Design the rod that joins a servo crank to the tail of a robot's forearm, so that the two stay parallel. It turns on M3 pins 80 mm apart. The crank lies against one face and the forearm against the other, in planes 3.4 mm apart. The servo's horn arm shares the rod's plane: it lies along the crank, and its end, of 2.2 mm radius, is centred 19 mm from the crank pin toward the shaft. At the end of travel the rod folds back to 20° from the crank. A stalled servo pushes or pulls with up to 11 N. It works indoors, unlubricated, and 3,000 are made each year.

Two limits settle this rod. The planes allow 3 mm of thickness with 0.2 mm of play on each side. The horn limits the width: with the rod folded to 20°, the horn's end comes within 19 × sin 20° − 2.2 = 4.3 mm of the rod's centre line. I take 7.6 mm, half of which is 3.8, and keep 0.5 mm clear.

Plywood is strong enough at that size. Taking 5 GPa along the rod, it buckles at π² × 5,000 × 17.1 / 80² = 132 N, twelve times the stall force. At the crank pin's hole, 4.4 × 3 mm of wood carries 11 N at under 1 MPa.

The holes are 3.2 mm for free turning on M3 screws. The forearm end has a round boss of 5.4 mm radius. The outline is laser-cut.

CAD program (OpenSCAD, mm):

```openscad
// Push link.

$fn = 96;

T = 3; // plywood
M3_HOLE = 3.2;
ARM = 80;
PUSH_W = 7.6;
PUSH_BOSS_R = 5.4;

module holes(points, d = M3_HOLE) {
    for (p = points)
        translate(p) circle(d = d);
}

module bar(start, end, width) {
    hull()
        for (x = [start, end])
            translate([x, 0]) circle(d = width);
}

linear_extrude(T)
    difference() {
        union() {
            bar(0, ARM, PUSH_W);
            translate([ARM, 0]) circle(PUSH_BOSS_R);
        }
        holes([[0, 0], [ARM, 0]]);
    }
```
